Each chamber of a small vacuum pump needs an inlet valve and an outlet valve, opening 2,800 times a minute. One part should serve both. Datum: valve centre, at mid-height of its pocket.
- Pocket between two rigid plates: 21 mm diameter, 1.6 mm high. The joint must be gas-tight.
- Notches across the pocket: 2.8 mm wide, 24.2 mm from end to end, along y.
- Centring pin: 1.4 mm diameter.
- Seats lie 0.4 mm above or below the datum. The inlet seat is a ring slot of 5.6 mm inner and 10.2 mm outer diameter. The outlet seat has four 2.6 mm holes at (±3, ±2.5).
- Opposite each seat there is at least 1 mm for opening, and the centre is backed by a post.
- Up to 1 bar across the closed valve.
- Air, water and ethanol vapour.
- 20,000 a year; users replace it.

Seal, hinge and flap can be one piece of rubber. EPDM withstands water and ethanol, and compression moulding suits a flat part.

The rim is 2 mm thick in a 1.6 mm pocket, so the plates squeeze it by 20% and seal the joint. Inside it, a 12 mm disc hangs on a bridge 2.4 mm wide. The posts hold the bridge's centre, and the half-discs on either side bend as two flaps and return by their own elasticity.

The flaps are 0.8 mm thick and just fill the space between seat and post. They overlap the inlet slot by 0.9 mm and the outlet holes by about 0.8 mm.

The bridge runs on past the rim as two ears, 23.6 mm from end to end. In the notches they set the angle, so the flaps lie true to the holes.

Everything is symmetrical about the middle plane, so the disc works either way up. The mould parts in that plane, which keeps flash off the sealing faces.

CAD program (FreeCAD, mm):

```python
"""Valve disc. Reversible: two flaps on a bridge, inside a rim that is squeezed by 20 %. The bridge runs on as two ears."""

import FreeCAD as App
import Part
from FreeCAD import Vector

VALVE_D = 20.6
VALVE_RIM_D = 17
VALVE_RIM_T = 2
FLAP_D = 12
FLAP_T = 0.8
BRIDGE_W = 2.4
EARS_L = VALVE_D + 3

rim_base = Vector(0, 0, -VALVE_RIM_T / 2)
rim = Part.makeCylinder(VALVE_D / 2, VALVE_RIM_T, rim_base)
rim = rim.cut(Part.makeCylinder(VALVE_RIM_D / 2, VALVE_RIM_T, rim_base))

flap_base = Vector(0, 0, -FLAP_T / 2)
flaps = Part.makeCylinder(FLAP_D / 2, FLAP_T, flap_base)
bridge = Part.makeBox(BRIDGE_W, EARS_L, FLAP_T, Vector(-BRIDGE_W / 2, -EARS_L / 2, -FLAP_T / 2))
flaps = flaps.fuse(bridge)
flaps = flaps.cut(Part.makeCylinder(0.75, FLAP_T, flap_base))

result = rim.fuse(flaps).removeSplitter()
Part.show(result)
```
